We need the body of a single-lever basin tap, column and spout, 5,000 a year. Datum: the column's axis at deck level, z up, front toward the user.

- Below: a base ring, 43 mm across, with its face at z = 6; its 33.9 mm spigot rises to z = 11 with a 32 x 1 O-ring at z = 8.2.
- Two hoses with M10 x 1 ends, O-rings and 13 mm ferrules, 4 mm in front and 7.25 mm each side. An M8 stud, 8.5 mm behind.
- Cartridge: 25 mm, standing at z = 90, held by an M30 x 1 ring nut that reaches down to z = 106.5. Three 4.5 mm ports on a 6.25 mm radius: outlet behind, inlets at 120 degrees. Two 3 mm pins, 3 mm long, 4.6 mm behind and 8 mm each side.
- The lever's skirt moves above z = 113.
- Outlet: an M20 x 1 aerator with a 3 mm washer, 123 mm in front, at least 70 mm above the deck.

Pressure 8 bar; 100 N on the lever, 111 mm in front. Visible and wiped daily.

Water has to go round the two inlets and along a curved spout, which no drill can do. I cast the body in CC754S brass by gravity, with sand cores, then mill, polish and chrome it.

The column is 38 mm across and ends at z = 113, under the lever. A cored ring round the inlets takes water from the rear port to the spout. It leaves 3 mm of wall, where 8 bar gives 0.8 x 16 / 3 = 4.3 MPa. A crescent cored out where spout meets column keeps that knee from freezing last.

The cartridge sits in a 25.3 mm bore with a flat floor, since its seals press there. Below, a 31 mm hollow hides the hose ends; the holes for them and for the stud start at z = 59 in solid brass.

The spout is 17 mm thick and 145 mm long and falls by 3.3 degrees. The aerator's thread ends in a 2.5 mm relief for the tap, which leaves two and a half turns: the weak spot here.

The spout's upper edges are rounded to 1 mm, all the way round, and the column's rim with them. Left sharp, they would be square along the sides and only 65 degrees at the nose, where a wiping hand meets them.

The model, in FreeCAD:

```python
"""Mixer body."""

import math
import FreeCAD as App
import Part
from FreeCAD import Vector

CERAMIC_CARTRIDGE_D = 25  # diameter
CERAMIC_CARTRIDGE_PORT = 4.5  # water ports
CERAMIC_CARTRIDGE_PX = 8.0  # locating pins, each side of the middle
CERAMIC_CARTRIDGE_PY = 4.6  # locating pins, behind the middle
AERATOR_NECK = 20  # outer diameter of the threaded end
AERATOR_INS = 16  # insert diameter
AERATOR_SEAT = 3.5  # height of the washer's underside
AERATOR_WASHER = 3  # thickness of the washer
BASE_H = 6
BODY_D, BODY_TOP, SOCKET_D, SOCKET_H = 38, 113, 34, 5.5
HOLLOW_D, HOLLOW_TOP = 31, 59
SPOUT_W, SPOUT_T, SPOUT_L, SPOUT_DROP, SPOUT_BEND, SPOUT_CORNER, SPOUT_NOSE, SPOUT_CHIN = 37.6, 17, 145, 3.3, 30, 6, 1.5, 28
SPOUT_EDGE = 1  # radius of the upper edges, which a wiping hand meets
GALLERY_R, GALLERY_Z, GALLERY_W, GALLERY_H = 13.5, 81, 5, 8  # cored: it leads the mixed water round the inlets to the spout
SUMP_W, SUMP_L, SUMP_H = 11, 14, 7  # the gallery's pocket under the outlet port; its sand takes the core's inner print
WATERWAY = [(-12.5, GALLERY_Z, 3, 3), (-17, 84, 6, 7), (-24, 94, 9, 7), (-34, 100.5, 11, 6.5),  # x, z, half width, half height
            (-48, 103, 12, 5), (-95, 101, 12, 4.5), (-111, 102.7, 10, 2.4), (-126, 101.9, 6, 2.4)]  # cored
KNEE = [(90, 23, 26, 16.5), (108, 42, 30, 18.5)]  # z, reach, width and inner radius of a crescent that is cored out where the spout leaves the column
KNEE_CORNER, KNEE_TIP_R, KNEE_R = 8, 2, 1.5  # its front corners, its tips and its edges
AERATOR_X, AERATOR_Z, OUTLET_D = -123, 92.5, AERATOR_INS - 3
MOUTH_Z, WASHER_Z = AERATOR_Z + 1, AERATOR_Z + AERATOR_SEAT + AERATOR_WASHER - 0.5  # the seat squeezes the washer by 0.5
RELIEF_D, RELIEF_W = 20.4, 2.5  # the aerator's thread ends in a relief under its washer's seat, which takes the tap's lead
CARTRIDGE_Z = 90
CARTRIDGE_BORE = CERAMIC_CARTRIDGE_D + 0.3
PORT_D, PORT_R, PIN_HOLE, PIN_DEEP = CERAMIC_CARTRIDGE_PORT, CERAMIC_CARTRIDGE_D / 4, 3.2, 3.5
PINS = [(CERAMIC_CARTRIDGE_PY, side * CERAMIC_CARTRIDGE_PX) for side in (-1, 1)]
PORTS = [(PORT_R * math.cos(math.radians(a)), PORT_R * math.sin(math.radians(a))) for a in (0, 120, 240)]  # mixed, hot, cold
NUT_D = 30
NUT_PITCH = 1
THREAD_Z, RUNOUT_Z = 104.5, 102.5
LEAD_IN, LEAD_ANGLE = 0.35, 60  # of the bores that O-rings enter
HOSES = [(-4, y) for y in (-7.25, 7.25)]
HOSE_THREAD = 10
HOSE_SEAT = 10.5
HOSE_SEAT_H = 3
STUD_X = 8.5
STUD_D = 8
STUD_CORE = 6.8
TAPPED = 12
DRILLED = 15
LEVER_TOP = 143


def tan(degrees):
    return math.tan(math.radians(degrees))


def spout_top(x):
    return BODY_TOP + min(0, x + BODY_D / 2) * tan(SPOUT_DROP)


def arc(centre, radius, start, end):
    """Horizontal arc from one direction to another, in degrees."""
    points = []
    for angle in (start, (start + end) / 2, end):
        a = math.radians(angle)
        points.append(centre + Vector(math.cos(a), math.sin(a), 0) * radius)
    return Part.Arc(*points)


def join(arcs):
    """Closed wire of arcs, with straight lines across the gaps."""
    edges = []
    for first, second in zip(arcs, arcs[1:] + arcs[:1]):
        edges.append(first.toShape())
        if first.EndPoint.distanceToPoint(second.StartPoint) > 1e-6:
            edges.append(Part.LineSegment(first.EndPoint, second.StartPoint).toShape())
    return Part.Wire(edges)


def bore(diameter, bottom, top, x=0, y=0):
    return Part.makeCylinder(diameter / 2, top - bottom, Vector(x, y, bottom))


def lead_in(diameter, z, x=0, y=0):
    """Countersink that opens downwards."""
    radius = diameter / 2 + LEAD_IN
    return Part.makeCone(radius, 0, radius / tan(LEAD_ANGLE / 2), Vector(x, y, z))


def mixer_outside(top=BODY_TOP + 5, bottom=BASE_H):
    """Column and spout, before the upper face is cut."""
    x = -SPOUT_W / 2 - SPOUT_BEND
    z = spout_top(x) - (SPOUT_T + SPOUT_BEND) / math.cos(math.radians(SPOUT_DROP))
    side = SPOUT_W / 2
    # half round below, straight above
    round_side = Part.Arc(Vector(0, side, z), Vector(-side, 0, z), Vector(0, -side, z)).toShape()
    straight_side = Part.makePolygon([
        Vector(0, -side, z),
        Vector(2 * SPOUT_T, -side, z),
        Vector(2 * SPOUT_T, side, z),
        Vector(0, side, z),
    ])
    section = Part.Face(Part.Wire([round_side] + straight_side.Edges))
    pivot, axis = Vector(x, 0, z), Vector(0, -1, 0)
    bend = section.revolve(pivot, axis, 90 + SPOUT_DROP)
    spout = section.extrude(Vector(0, 0, SPOUT_L))
    spout.rotate(pivot, axis, 90 + SPOUT_DROP)
    room = Part.makeBox(2 * SPOUT_L, 2 * BODY_D, top, Vector(-2 * SPOUT_L, -BODY_D, 0))

    # the rounded nose falls back underneath
    half = BODY_D / 2
    level = spout_top(-SPOUT_L)
    nose_r = (half**2 + SPOUT_NOSE**2) / (2 * SPOUT_NOSE)
    middle = nose_r - SPOUT_L
    corner_y = half - SPOUT_CORNER
    turn = math.asin(corner_y / (nose_r - SPOUT_CORNER))
    corner_x = middle - (nose_r - SPOUT_CORNER) * math.cos(turn)
    turn = math.degrees(turn)
    front = [
        arc(Vector(corner_x, corner_y, level), SPOUT_CORNER, 90, 180 - turn),
        arc(Vector(middle, 0, level), nose_r, 180 - turn, 180 + turn),
        arc(Vector(corner_x, -corner_y, level), SPOUT_CORNER, 180 + turn, 270),
    ]
    back = Part.makePolygon([
        front[-1].EndPoint,
        Vector(BODY_D, -half, level),
        Vector(BODY_D, half, level),
        front[0].StartPoint,
    ])
    plan = Part.Face(Part.Wire([curve.toShape() for curve in front] + back.Edges))
    chin = Vector(tan(SPOUT_CHIN), 0, -1) * (BODY_TOP / 2)
    plan.translate(chin)
    nose = plan.extrude(chin * -2)

    column = bore(BODY_D, bottom, top)
    spout = bend.fuse(spout).removeSplitter().common(room).common(nose)
    return spout.fuse(column).removeSplitter()


def knee_room():
    """It widens the waterway round the cartridge's bore, so that the walls there freeze with the others."""
    crescents = []
    for z, reach, wide, inner in KNEE:
        corner_x, corner_y = KNEE_CORNER - reach, wide / 2 - KNEE_CORNER
        tip_y = wide / 2 - KNEE_TIP_R
        turn = math.asin(tip_y / (inner + KNEE_TIP_R))
        tip_x = -(inner + KNEE_TIP_R) * math.cos(turn)
        turn = math.degrees(turn)
        crescents.append(join([
            arc(Vector(corner_x, corner_y, z), KNEE_CORNER, 90, 180),
            arc(Vector(corner_x, -corner_y, z), KNEE_CORNER, 180, 270),
            arc(Vector(tip_x, -tip_y, z), KNEE_TIP_R, -90, turn),
            arc(Vector(0, 0, z), inner, 180 + turn, 180 - turn),
            arc(Vector(tip_x, tip_y, z), KNEE_TIP_R, -turn, 90),
        ]))
    room = Part.makeLoft(crescents, True, True).removeSplitter()
    edges = [
        edge
        for edge in room.Edges
        if min(abs(edge.CenterOfMass.z - row[0]) for row in KNEE) < 0.01
    ]
    return room.makeFillet(KNEE_R, edges)


def waterway():
    sections = []
    for x, z, wide, high in WATERWAY:
        centre = Vector(x, 0, z)
        major, minor = Vector(0, wide, 0), Vector(0, 0, high)
        if high > wide:
            major, minor = minor, major * -1
        ellipse = Part.Ellipse(centre + major, centre + minor, centre)
        sections.append(Part.Wire([ellipse.toShape()]))
    way = Part.makeLoft(sections, True, True)

    straight = (GALLERY_H - GALLERY_W) / 2
    gallery = Part.Face(join([
        arc(Vector(GALLERY_R, GALLERY_Z + straight, 0), GALLERY_W / 2, 0, 180),
        arc(Vector(GALLERY_R, GALLERY_Z - straight, 0), GALLERY_W / 2, 180, 360),
    ]))
    gallery.rotate(Vector(0, 0, 0), Vector(1, 0, 0), 90)
    gallery = gallery.revolve(Vector(0, 0, 0), Vector(0, 0, 1), 360)

    # a pocket under the cartridge's outlet
    straight = (SUMP_L - SUMP_W) / 2
    floor = GALLERY_Z - SUMP_H / 2
    sump = Part.Face(join([
        arc(Vector(PORT_R + 2 * straight, 0, floor), SUMP_W / 2, -90, 90),
        arc(Vector(PORT_R, 0, floor), SUMP_W / 2, 90, 270),
    ])).extrude(Vector(0, 0, SUMP_H))
    return way.fuse(knee_room()).fuse(gallery).fuse(sump)


profile = [Vector(x, -BODY_D, spout_top(x)) for x in (-2 * SPOUT_L, -BODY_D / 2, BODY_D)]
profile += [Vector(BODY_D, -BODY_D, LEVER_TOP), Vector(-2 * SPOUT_L, -BODY_D, LEVER_TOP)]
above = Part.Face(Part.makePolygon(profile + profile[:1])).extrude(Vector(0, 2 * BODY_D, 0))
outside = mixer_outside().cut(above).removeSplitter()
upper_edges = [  # all the way round, without the fold where the spout starts to fall
    edge
    for edge in outside.Edges
    if abs(edge.CenterOfMass.z - spout_top(edge.CenterOfMass.x)) < 0.01
    and edge.BoundBox.XLength > 0.01
]
body = outside.makeFillet(SPOUT_EDGE, upper_edges).cut(waterway())

# the cartridge's bore and the nut's thread
holes = [
    bore(CARTRIDGE_BORE, CARTRIDGE_Z, BODY_TOP),
    bore(NUT_D - NUT_PITCH, RUNOUT_Z, BODY_TOP),
    bore(NUT_D, THREAD_Z, BODY_TOP),
]
holes += [bore(PIN_HOLE, CARTRIDGE_Z - PIN_DEEP, CARTRIDGE_Z, x, y) for x, y in PINS]
holes += [bore(PORT_D, GALLERY_Z, CARTRIDGE_Z, x, y) for x, y in PORTS[:1]]
holes += [bore(PORT_D, HOLLOW_TOP + DRILLED, CARTRIDGE_Z, x, y) for x, y in PORTS[1:]]

# hoses and stud run up inside the column
holes += [
    bore(HOLLOW_D, BASE_H, HOLLOW_TOP),
    bore(SOCKET_D, BASE_H, BASE_H + SOCKET_H),
    lead_in(SOCKET_D, BASE_H),
]
for x, y in HOSES:
    holes += [
        bore(HOSE_SEAT, HOLLOW_TOP, HOLLOW_TOP + HOSE_SEAT_H, x, y),
        lead_in(HOSE_SEAT, HOLLOW_TOP, x, y),
        bore(HOSE_THREAD, HOLLOW_TOP, HOLLOW_TOP + TAPPED, x, y),
        bore(HOSE_THREAD - 1, HOLLOW_TOP, HOLLOW_TOP + DRILLED, x, y),
    ]
holes += [
    bore(STUD_D, HOLLOW_TOP, HOLLOW_TOP + TAPPED, STUD_X),
    bore(STUD_CORE, HOLLOW_TOP, HOLLOW_TOP + DRILLED, STUD_X),
]

holes += [
    bore(AERATOR_NECK, WASHER_Z - SPOUT_T, WASHER_Z, AERATOR_X),
    bore(RELIEF_D, WASHER_Z - RELIEF_W, WASHER_Z, AERATOR_X),
    bore(OUTLET_D, WASHER_Z, WATERWAY[-1][1], AERATOR_X),
]
# the thread starts where the round underside has brass all round it
holes.append(bore(RELIEF_D, MOUTH_Z - SPOUT_T, MOUTH_Z, AERATOR_X))

for hole in holes:
    body = body.cut(hole)

result = body.removeSplitter()
Part.show(result)
```
